Four identical pins tie together the two side plates of a breaker mechanism. Two of them are also pivots, each for a hardened lever 2.5 mm thick with a 4.1 mm bore, midway between the plates. The other two are stops that a lever strikes when the breaker trips.

The plates are 1.5 mm thick with 2.9 mm holes. Their inner faces must stay 25 mm apart, and nothing else sets that distance. Outside each plate there is 1 mm of room before the cover.

The worst load apart from blows is on the pivot of the main lever. Its links push with 248 N for a moment, and a latch at its far end takes 90 N of that, so about 160 N reaches the middle of the pin. The blows on the stop pins come on top and are not yet measured. The joint has to stay tight for 10,000 operations. Yearly need: 400,000.

A stepped pin does both jobs. The middle is 4 mm in diameter and 25 mm long, and its shoulders set the distance between the plates. Necks of 2.8 mm pass through the holes and are riveted over to 4 mm heads. These stand out 0.7 mm, inside the 1 mm allowed.

With 160 N at mid-span the bending moment is 160 × 25/4 = 1,000 N·mm, which gives 159 MPa in the 4 mm section. A straight 2.8 mm pin would see 464 MPa and have no shoulders. The reserve is for the blows on the stop pins, which have to be tested.

At 400,000 a year the pin is cold-headed, with both necks extruded from the wire. They leave the header plain and 3 mm long: 1.5 mm for the plate, and 1.5 mm to fill the hole and form the head. The steel is 16MnCr5. The middle is case-hardened, because hardened levers turn on it and strike it. The necks are masked against the carbon, but so thin a section of this steel still quenches to about 40 HRC, too hard to rivet. They are therefore softened by induction after hardening. In the 4.1 mm bores the levers have 0.1 mm of play.

The part in build123d (millimetres):

```python
"""Frame pin, drawn as riveted; it is made with plain necks, which pass through the plates."""

from build123d import *

CUT = Mode.SUBTRACT
SHEET_T = 1.5
FRAME_X = 12.5
PIN_D = 4
NECK_D = 2.8
HEAD_H = 0.7
SPRING_X = 8.45
NOTCH = 0.25
NOTCH_W = 1.4


def rod(d, places, zs, mode=Mode.ADD, plane=Plane.XY):
    """Plain cylinders or holes."""
    with BuildSketch(plane.offset(zs[0])) as plan:
        with Locations(places):
            Circle(d / 2)
    extrude(plan.sketch, zs[1] - zs[0], mode=mode)


def stepped(steps, grooves=None):
    """A pin along z from (diameter, from, to) steps; grooves: the diameter to be grooved for spring hooks, which this pin does without."""
    with BuildPart() as part:
        for d, *zs in steps:
            rod(d, [(0, 0)], zs)
        chamfer([part.edges().sort_by(Axis.Z)[k] for k in (0, -1)], 0.2)
        if grooves:
            with BuildSketch(Plane.XZ):
                with Locations((grooves / 2, -SPRING_X), (grooves / 2, SPRING_X)):
                    Rectangle(2 * NOTCH, NOTCH_W)
            revolve(axis=Axis.Z, mode=CUT)
    return part.part


half = FRAME_X

out = half + SHEET_T

result = stepped([(NECK_D, -out, out), (PIN_D, -half, half), (PIN_D, out, out + HEAD_H), (PIN_D, -out, -out - HEAD_H)])
```
